- Two sensors look down from a drone's tail. They need a level mount, set back inside the skin so that nothing sticks out.
- Datum: the skin below the centre of the mount. The skin is 1.2 mm plastic, rises gently toward the tail and has a window of about 84 x 200 mm, long side across the aircraft.
- Camera: M22 neck, 14 mm long, 50 mm to the left; its body is 42 mm across and reaches 27 mm below its seat.
- Rangefinder: the same neck, 45 mm to the right; body 30 x 46 x 16 mm.
- Cables run 44 mm above the datum, across the drone; the nearest of them stays 23 mm forward of the centre.
- A circuit board higher up has five screws, to be reached from below with a driver, their heads 5.7 mm across: one on the centreline 11 mm forward, and four at 15 mm aft and 37 mm forward, 84 mm to each side. Soft leads, 7 mm thick, cross under these four until they are unplugged from the board.
- Spray and dust from below. 60 a year.

The mount must be level while the skin is not, so the walls have a different height at every point. That, and 60 a year, makes it a print in PA12.

It is an upturned box, 84 x 200 mm inside, with 2 mm walls and roof. The roof's seat lies about 33 mm above the skin, which leaves the 27 mm camera some 6 mm inside and the cables clear above the roof. The 14 mm necks reach 47 mm, higher than the cables, but stand 12 mm aft of them. A flange 2.5 mm thick reaches 8 mm beyond the recess and follows the inside of the skin, to be bonded round the window.

Two 22.5 mm holes take the sensors' necks, whose nuts go on from above. Five 7 mm holes in the roof let a driver through to the board's screws, so that the board can be unscrewed with the tray in place, once its leads are unplugged. Left open, these holes would pass spray and dust to the board, so each is closed from below with a soft push-in plug for a 7 mm hole in a 2 mm wall. It comes out for the driver and goes back in before the drone flies. The plug's head is 9 mm across at most, as the two forward holes have their centres 5 mm from the wall, and its tip rises less than 9 mm above the roof, where the cables run.

The part in CadQuery (millimetres):

```python
"""Sensor tray. The recess under the tail, bonded round its window.

Drawn where it stands in the drone: x runs aft, y to the right and z up. The brief's datum lies at about (290, 0, 259).
"""

import math
import cadquery as cq

DRIVER_HOLE = 7
BOARD_X = 279
BOARD_HOLES = (52, 168)
WALL = 1.2
BOND = 0.12
POD = cq.Location((0, 0, 426), (0, 1, 0), 15)  # the drone's body, which flies level when the rotors lean into the cruise
POD_ROWS = [  # along the pod, half width, and the heights of shoulder, spine, chine and belly
    (-388, 85, 20, 20, -58, -58),
    (-378, 142, 37, 37, -89, -89),
    (-358, 202, 57, 57, -119, -119),
    (-325, 259, 80, 80, -142, -142),
    (-275, 306, 106, 110, -154, -156),
    (-205, 344, 131, 143, -160, -180),
    (-115, 370, 146, 164, -163, -198),
    (-15, 381, 153, 173, -155, -191),
    (85, 383, 150, 168, -143, -172),
    (175, 373, 141, 156, -131, -142),
    (250, 345, 130, 142, -116, -116),
    (305, 295, 120, 126, -96, -96),
    (345, 220, 110, 113, -76, -76),
    (375, 120, 100, 100, -57, -57),
]
POD_UPPER = [(0, 1), (0.18, 1), (0.33, 1), (0.4, 0.95), (0.46, 0.55), (0.52, 0.15), (0.6, 0), (0.72, 0), (0.84, 0), (0.93, 0), (0.985, 0), (1, 0)]  # share of the half width, share of the spine
POD_LOWER = [(0.95, 0), (0.895, 0), (0.85, 0.35), (0.79, 0.85), (0.7, 1.1), (0.58, 1.1), (0.42, 1.05), (0.22, 1), (0, 1)]  # share of the half width, share of the belly
POD_HALF = 385
POD_WAIST = (0.994, 0.15)
RECESS_X, RECESS, RECESS_Z = 290, (84, 200), 292
INSIDE = -WALL - BOND
SIDES = (1, -1)  # starboard, port
CORNERS = [(1, 1), (-1, 1), (-1, -1), (1, -1)]


def grid(centre, pitch):
    return [(centre[0] + a * pitch[0] / 2, centre[1] + b * pitch[1] / 2) for a, b in CORNERS]


BOARD_SCREWS = grid((0, 0), BOARD_HOLES) + [(0, 0)]
STANDOFFS = [(BOARD_X + x, y) for x, y in BOARD_SCREWS]


def pod_section(x, half, shoulder, spine, chine, belly):
    above, below = 2.15 + 0.7 * (x / POD_HALF) ** 2, 2.8
    side = [(f * half, (1 - k) * shoulder * (1 - f**above) ** (1 / above) + k * spine * (1 - 0.1 * f * f)) for f, k in POD_UPPER]
    side.append((POD_WAIST[0] * half, POD_WAIST[1] * chine))  # keeps the widest line at height 0
    side += [(f * half, chine * (1 - f**below) ** (1 / below) + k * (belly - chine)) for f, k in POD_LOWER]
    return side[::-1]


def pod_loft(sections):
    widest = pod_section(*POD_ROWS[7])
    run = [0.0]
    for a, b in zip(widest, widest[1:]):
        run.append(run[-1] + math.dist(a, b))
    tangents = [cq.Vector(0, s, 0) for s in SIDES]
    wires = []
    for x, spots in sections:
        half = cq.Edge.makeSpline([cq.Vector(x, y, z) for y, z in spots], tangents=tangents, parameters=run, scale=False)
        wires.append(cq.Wire.assembleEdges([half, half.mirror("XZ")]))
    return cq.Solid.makeLoft(wires)


def pod_normals():
    sections = [(row[0], pod_section(*row)) for row in POD_ROWS]
    flank = max(pod_loft(sections).Faces(), key=lambda f: f.Center().y)
    return [(x, [(y, z, flank.normalAt(cq.Vector(x, y, z)).normalized()) for y, z in spots]) for x, spots in sections]


POD_NORMALS = pod_normals()


def pod(grow=0.0):
    """The drone's outer body, grown or shrunk by a wall."""
    sections = []
    for x, spots in POD_NORMALS:
        shift = grow * sum(n.x for *_, n in spots) / len(spots)
        rest = lambda n: (grow - shift * n.x) / (1 - n.x**2)
        sections.append((x + shift, [(y and y + n.y * rest(n), z + n.z * rest(n)) for y, z, n in spots]))
    return pod_loft(sections).moved(POD)


def rounded_block(size, radius, bottom, height):
    """A block round the recess's centre, with rounded upright edges."""
    return (
        cq.Workplane("XY", origin=(RECESS_X, 0, bottom))
        .box(*size, height, centered=(True, True, False))
        .edges("|Z")
        .fillet(radius)
    )


def lining(blank, thickness):
    """What of a blank lies against the inside of the skin, to be bonded there."""
    return blank.intersect(pod(INSIDE)).cut(pod(INSIDE - thickness))


TRAY_UNITS = {"camera": (-50, 22), "rangefinder": (45, 22)}  # y, diameter of the threaded neck

flange = rounded_block((RECESS[0] + 16, RECESS[1] + 16), 14, 230, RECESS_Z - 232)
tray = (
    rounded_block((RECESS[0] + 4, RECESS[1] + 4), 10, RECESS_Z + 2 - 60, 60)
    .intersect(pod(INSIDE - 1.25))
    .union(lining(flange, 2.5))
    .cut(rounded_block(RECESS, 8, RECESS_Z - 70, 70))
)
for y, d in TRAY_UNITS.values():
    tray = tray.cut(cq.Workplane("XY", origin=(RECESS_X, y, RECESS_Z)).circle(d / 2 + 0.25).extrude(5, both=True))

# a driver reaches the power board's screws; in flight a soft plug closes each hole
tray = tray.cut(
    cq.Workplane("XY", origin=(0, 0, RECESS_Z))
    .pushPoints(STANDOFFS)
    .circle(DRIVER_HOLE / 2)
    .extrude(5, both=True)
)

result = tray
```
